- Carries one arm of a waiter robot out from the frame; the same part must serve left and right. Distances run outward along the shoulder axis from the robot's middle.
- Inner neighbour: a 40 mm square bar that ends at 88 mm, with a 25 mm bore down to 33 mm. Through its rear wall come an M8 clamping screw at 50 mm and, at 75 mm, a shoulder screw with a 10 x 16 mm shoulder and M8 thread. Its head rests on the bar, 20 mm from the axis, and it alone fixes the arm's angle and distance.
- Outer neighbour: the arm's plate, its face at 174.5 mm, with a 20 mm centre bore, four M6 threads on a 55 mm circle at 45 degrees, and a reamed 5 mm hole 21 mm behind the axis.
- It passes an 80 mm opening in the torso and a 73 mm one in the arm's shell.
- Load: 113 N, 259 mm ahead of the axis and 195 mm out.
- 400 a year.

The load twists the stub with 29 N m and bends it at the bar's end with 113 x 0.107 = 12 N m. On 25 mm of aluminium 6061-T6 that is about 10 and 8 MPa. Even three times as much at the cross holes is far below yield, so a plain turned part is ample.

A 24.95 mm shank slides into the bar. Beyond it a 36 mm neck starts at 88.5 mm, half a millimetre clear of the sawn bar, so the fitted screw alone places the arm. That screw's shoulder enters a reamed 10 mm pocket, and the thread continues below; the clamping screw has its own M8 thread.

The flange is 70 mm across, which passes the 73 mm opening, and 12 mm thick. Four 6.6 mm holes take screws from the inboard side, where their heads clear the neck by 4.5 mm. A 19.8 mm pilot centres the plate, and a reamed hole holds a dowel that fixes its angle. All cross holes lie in the plane through the axis, so either hand fits.

The model, in build123d:

```python
"""Shoulder stub, drawn upright: z runs outward from the robot's middle and x to its rear, so DOWN is inward here and RIGHT is forward."""

import math
from collections import namedtuple
from build123d import *

LOW = (Align.CENTER, Align.CENTER, Align.MIN)
CUT = Mode.SUBTRACT
DOWN = (0, 0, -1)
RIGHT = (-1, 0, 0)


def sin(degrees):
    return math.sin(math.radians(degrees))


def cos(degrees):
    return math.cos(math.radians(degrees))


def ring(diameter, *angles):
    return [(diameter / 2 * cos(a), diameter / 2 * sin(a)) for a in angles]


ARM_X = 195
FITTED_D = 10  # the shoulder of an ISO 7379 screw with an M8 thread
MAST_W = 40
BAR_L = 176
PIN_D = 5
PIN_FIT = 0.02
STUB_PIN_R = 21
STUB_D, STUB_FROM, STUB_NECK, STUB_FLANGE_D, STUB_FLANGE_T, STUB_PILOT, STUB_SCREW, FITTED_SCREW = 25, 36, 36, 70, 12, 20, 50, 75
FITTED_L, FITTED_LEAD = 16, 0.8  # the outer screw of each stub fits reamed holes, and sets the arm's angle and how far out it stands
STUB_GAP = 0.5  # so the stub's neck stays clear of the bar's sawn end
PAD_T = 8
PAD_HOLES = ring(55, 45, 135, 225, 315)
TUBE_W = 25
PAD_X = ARM_X - TUBE_W / 2 - PAD_T
Bore = namedtuple("Bore", "at along d depth tap thread sink ream", defaults=(0, 0, 0, 0))
PITCH = {3: 0.5, 4: 0.7, 5: 0.8, 6: 1, 8: 1.25}
CORE = {3: 2.5, 4: 3.3, 5: 4.2, 6: 5, 8: 6.8}
CLEAR = {3: 3.4, 4: 4.5, 5: 5.5, 6: 6.6, 8: 9}


def tapped(at, along, m, thread):
    return Bore(tuple(at), tuple(along), CORE[m], thread + 3 * PITCH[m] + 0.3 * m, m, thread)


def reamed(at, along, d, depth):
    return Bore(tuple(at), tuple(along), round(d) - 0.2, depth, ream=d)


def bores(holes):
    """What drill, countersink and tap take away; depths run to the drill's point."""
    solids = []
    for h in holes:
        r, point = (h.ream / 2, 0) if h.ream else (h.d / 2, 0.3 * h.d)
        mouth = [(h.sink / 2, -0.5), (h.sink / 2, 0), (r, h.sink / 2 - r)] if h.sink else [(h.tap / 2, -0.5), (h.tap / 2, h.thread), (r, h.thread)] if h.tap else [(r, -0.5)]
        half = Face(Wire.make_polygon([(u, 0, v) for u, v in [(0, -0.5), *mouth, (r, h.depth - point), (0, h.depth)]]))
        solids.append(Plane(h.at, z_dir=Vector(h.along)) * Solid.revolve(half, 360, Axis.Z))
    return solids


MAST_FACE = MAST_W / 2
STUB_NECK_X = BAR_L / 2 + STUB_GAP
STUB_STEPS = [(STUB_D - 0.05, STUB_FROM, STUB_NECK_X), (STUB_NECK, STUB_NECK_X, PAD_X - STUB_FLANGE_T), (STUB_FLANGE_D, PAD_X - STUB_FLANGE_T, PAD_X), (STUB_PILOT - 0.2, PAD_X, PAD_X + 4)]
FITTED_FLOOR = MAST_FACE - FITTED_L - 1  # from the stub's axis; the screw's head bears on the bar
STUB_HOLES = [tapped((STUB_D / 2, 0, STUB_SCREW), RIGHT, 8, STUB_D + 3),
              reamed((STUB_D / 2, 0, FITTED_SCREW), RIGHT, FITTED_D, STUB_D / 2 - FITTED_FLOOR)._replace(sink=FITTED_D + 2 * FITTED_LEAD), tapped((FITTED_FLOOR, 0, FITTED_SCREW), RIGHT, 8, 18),
              *(Bore((x, y, PAD_X), DOWN, CLEAR[6], STUB_FLANGE_T + 3) for x, y in PAD_HOLES), reamed((STUB_PIN_R, 0, PAD_X), DOWN, PIN_D - PIN_FIT, STUB_FLANGE_T + 3)]

with BuildPart() as stub:
    for d, start, end in STUB_STEPS:
        with Locations((0, 0, start)):
            Cylinder(d / 2, end - start, align=LOW)
    chamfer(stub.edges().group_by(Axis.Z)[0] + stub.edges().group_by(Axis.Z)[-1], 1)
    add(bores(STUB_HOLES), mode=CUT)

result = stub.part
```
